A drone's rotor arm folds at a joint made of two half shells. When the arm is open, this part holds the shells together; the pilot tightens it by hand before each flight.

Measured from its inner end when tight:
- The shells form a cone, radius 26.1 mm at 0 and 24.1 mm at 42 mm.
- A male thread M48 x 3 follows on the arm, from 45 to 70 mm.
- Beyond that runs the 40 mm carbon arm tube.
- To free the joint, the part moves 48 mm out along the tube.
- The rotor lifts with 265 N, 712 mm from the datum.
- A folded 40 mm tube crosses 62 mm from the arm's axis and must clear.

It must take up tolerance in the cone, not shake loose, and turn in wet gloves. 18,000 a year.

A tapered bore that matches the shells makes the joint free of play: turning the thread drives the cone on. It leans only 2.7°, so friction holds it.

Suppose the sleeve alone carried the bending. At the end of the cone that is 265 N × 670 mm = 178 N m on about 7,300 mm³, or 24 MPa. PA6-GF30 with a wall of 3.7 mm there is ample.

It is moulded with stock in the bore, then threaded and grooved on a lathe, which saves an unscrewing core in the mould. The thread lies from 52 to 69 mm, with a relief to 77 mm. Both leave 7 mm of spare travel for the cones' tolerance.

Near the outer end a groove, 44.2 mm in diameter and 3.4 mm wide, holds a 2.5 mm O-ring that grips the tube against vibration. Twenty-four ribs give gloves a hold. Over them it measures 62 mm, so the crossing tube clears by 11 mm.

CAD program (FreeCAD, mm):

```python
"""Sleeve."""

import math
import FreeCAD as App
import Part
from FreeCAD import Vector

TUBE_D = 40
DRAFT = 1
CONE_R, CONE_TIP_R, CONE_END = 26.1, 24.1, 60
LOCK_D = 48
SLEEVE_START, SLEEVE_L, SLEEVE_D = 18, 85, 60
SLEEVE_THREAD = (52, 69, 77)  # its start, its end and the end of its relief, from the mouth; 7 mm of spare travel take up the cones' tolerance
SLEEVE_RING_AT, SLEEVE_GROOVE = 81, (44.2, 3.4)  # an O-ring 40 x 2.5 grips the tube, so that the sleeve cannot shake loose


def tan(degrees):
    return math.tan(math.radians(degrees))


def rectangle(x0, x1, y0, y1, z):
    points = [Vector(x, y, z) for x, y in ((x0, y0), (x1, y0), (x1, y1), (x0, y1))]
    return Part.makePolygon(points + points[:1])


def drafted(x0, x1, y0, y1, start, end, angle=DRAFT):
    """A rectangle extruded from start to end, narrowing by angle."""
    inset = (end - start) * tan(angle)
    return Part.makeLoft([rectangle(x0, x1, y0, y1, start),
                          rectangle(x0 + inset, x1 - inset, y0 + inset, y1 - inset, end)], True, True)


def cone(x):
    """Radius of the cone on which the sleeve wedges the two half shells together; x counts from the arm's pivot, 18 mm inward of the sleeve's inner end."""
    return CONE_R - (x - SLEEVE_START) * (CONE_R - CONE_TIP_R) / (CONE_END - SLEEVE_START)


def sleeve_moulding():
    start, end, relief = SLEEVE_THREAD
    r, outer, seat = LOCK_D / 2, SLEEVE_D / 2, CONE_END - SLEEVE_START
    points = [Vector(x, 0, z) for x, z in (
        (CONE_R + 0.5, 0), (outer, 0), (outer - 2.2, seat), (outer - 2.6, SLEEVE_L - 14), (TUBE_D / 2 + 4.6, SLEEVE_L), (TUBE_D / 2 + 0.3, SLEEVE_L), (TUBE_D / 2 + 0.45, relief),
        (r + 0.2, relief), (r + 0.2, end), (r, end), (r, start), (CONE_TIP_R + 0.02, seat), (cone(SLEEVE_START + 1) + 0.02, 1))]
    profile = Part.Face(Part.makePolygon(points + points[:1]))
    body = profile.revolve(Vector(0, 0, 0), Vector(0, 0, 1), 360)
    rib = drafted(outer - 3.3, outer + 1, -1.6, 1.6, 0, 48)
    ribs = [rib.rotated(Vector(0, 0, 0), Vector(0, 0, 1), i * 360 / 24) for i in range(24)]
    return body.multiFuse(ribs).removeSplitter()


d, width = SLEEVE_GROOVE
groove = Part.makeCylinder(d / 2, width, Vector(0, 0, SLEEVE_RING_AT - width / 2))
sleeve = sleeve_moulding().cut(groove)

result = sleeve
Part.show(result)
```
